A motor and gear frame must float inside a plastic housing so that its noise stays in. Near the top, a round post on each side of the frame, 9 mm in diameter, reaches 4.9 mm into a housing socket of 11.6 mm bore. Measured from its mouth, the socket ends at 6.1 mm on a rib, and its last 0.8 mm is chamfered by 0.8 mm. The isolator between them carries 34 N downwards, and sideways 23 N in a run and 36 N for a moment at each start. It is pushed on by hand and must not rattle. Yearly need: 400,000.

Post and socket leave a sleeve 1.3 mm thick with a closed end of 1.2 mm, so the isolator is a cap. I press it from silicone of 70 Shore A.

The load of a run is √(34² + 23²) = 41 N. Over 9 x 4.9 mm that is 0.93 MPa, and 1.1 MPa for the moment of a start.

To stop rattle, the cap is larger than its room: 11.9 mm outside and 6.3 mm long, so the wall is squeezed by 0.15 mm and the end by 0.2 mm. The 8.9 mm bore grips the post and has a small lead-in. A 1 mm chamfer round the closed end clears the socket's corner and helps the cap in.

The part in CadQuery (millimetres):

```python
"""Upper mount."""

import cadquery as cq

UPPER_MOUNT = (150.4, (15.9, 22), 9)
MOUNT_WALL = 1.3
MOUNT_END = 1.2
MOUNT_SQUEEZE = (0.15, 0.2)  # on the wall and on the end


def rubber_cap(_, y, post, lead=0.3):
    length = y[1] - y[0]
    return (
        cq.Workplane("XY")
        .circle(post / 2 + MOUNT_WALL + MOUNT_SQUEEZE[0])
        .extrude(length + MOUNT_SQUEEZE[1])
        .faces(">Z")
        .edges()
        .chamfer(1)
        .copyWorkplane(cq.Workplane("XY"))
        .circle((post - 0.1) / 2)
        .cutBlind(length - MOUNT_END)
        .faces("<Z")
        .edges(cq.selectors.RadiusNthSelector(0))
        .chamfer(lead)
    )


result = rubber_cap(*UPPER_MOUNT)
```
